- The visible bowl round the pan drive of a camera head.
- Datum: the pan axis and the underside of the bowl's floor.
- Below: a neck with a flat top 98 mm across. Inside: a bearing housing with an 88 mm flange. Four M4 screws on a 78 mm circle join the two through the floor.
- A 50 mm slip ring hangs down through the floor, and cables up to 3 mm thick pass 28 mm off the axis.
- A motor's corner reaches 57 mm from the axis, from 16 mm up.
- The turning head has a radius of 70 mm from 61 mm up.
- Hide the drive to 75 mm up; stay within 160 mm across.
- The floor is clamped under a 2 kg head. The wall only takes knocks.
- Painted, indoors, 20 a year.

The motor's corner sets the wall. I want a slim bowl, 100 mm across at the foot and 152 at the mouth, 81 high. With 1.5 mm of metal it clears the motor by about 1 mm; a 3 mm printed wall in the same outline would touch it.

Spinning gives that thin, even wall from a flat blank, and one turned mandrel serves every year's 20. Turning the bowl from solid would cut nearly all of the bar away. The profile is a single arc that ends almost upright at the mouth, so the part pulls off the mandrel. 3003 aluminium is soft enough to spin.

The floor stays flat to a radius of about 47 mm, beyond the 88 mm flange, with a 6 mm heel. A 62 mm hole passes slip ring and cables, and four 4.5 mm holes take the screws.

The part in FreeCAD (millimetres):

```python
"""Camera cup."""

import math
import FreeCAD as App
import Part
from FreeCAD import Vector

CLEAR = {2.5: 2.9, 3: 3.4, 4: 4.5, 5: 5.5, 6: 6.6, 8: 9}  # clearance holes, ISO 273
BOWL_H = 81
BOWL_T = 1.5
BOWL_RS = (50, 68, 76)
BOWL_BOLT_R = 39
BOWL_HOLE = 62
HEEL_R = 6


def ring(r, count, first=0):
    return [(r * math.cos(a), r * math.sin(a)) for a in (math.radians(first + 360 * k / count) for k in range(count))]


BOWL_BOLTS = ring(BOWL_BOLT_R, 4, 45)


def holes(d, depth, places):
    """Holes that go into the faces at the places."""
    return [Part.makeCylinder(d / 2, depth, Vector(x, y, BOWL_T - depth)) for x, y in places]


def bowl_section():
    """Half section of the cup: a flat floor, a small heel and one long arc."""
    middle = Vector(BOWL_RS[1], 0, 35)
    rim = Vector(BOWL_RS[2], 0, BOWL_H)
    side = Part.Circle(Vector(BOWL_RS[0], 0, 0), middle, rim)
    center, radius = side.Center, side.Radius

    # the heel touches the floor and the long arc from inside
    reach = math.sqrt((radius - HEEL_R) ** 2 - (HEEL_R - center.z) ** 2)
    heel = Vector(center.x + reach, 0, HEEL_R)
    down = Vector(0, 0, -1)
    out = (heel - center).normalize()
    between = (down + out).normalize()
    heel_start = heel + down * HEEL_R
    heel_end = heel + out * HEEL_R

    edges = [
        Part.LineSegment(Vector(0, 0, 0), heel_start).toShape(),
        Part.Arc(heel_start, heel + between * HEEL_R, heel_end).toShape(),
        Part.Arc(heel_end, middle, rim).toShape(),
        Part.LineSegment(rim, Vector(0, 0, BOWL_H)).toShape(),
        Part.LineSegment(Vector(0, 0, BOWL_H), Vector(0, 0, 0)).toShape(),
    ]
    return Part.Face(Part.Wire(edges))


def bowl_shell():
    shell = bowl_section().revolve(Vector(0, 0, 0), Vector(0, 0, 1), 360)
    top = max(shell.Faces, key=lambda f: f.CenterOfMass.z)
    return shell.makeThickness([top], -BOWL_T, 0.0001, True)


cup = bowl_shell()
cup = cup.cut(holes(BOWL_HOLE, BOWL_T, [(0, 0)]) + holes(CLEAR[4], BOWL_T, BOWL_BOLTS))

result = cup
Part.show(result)
```
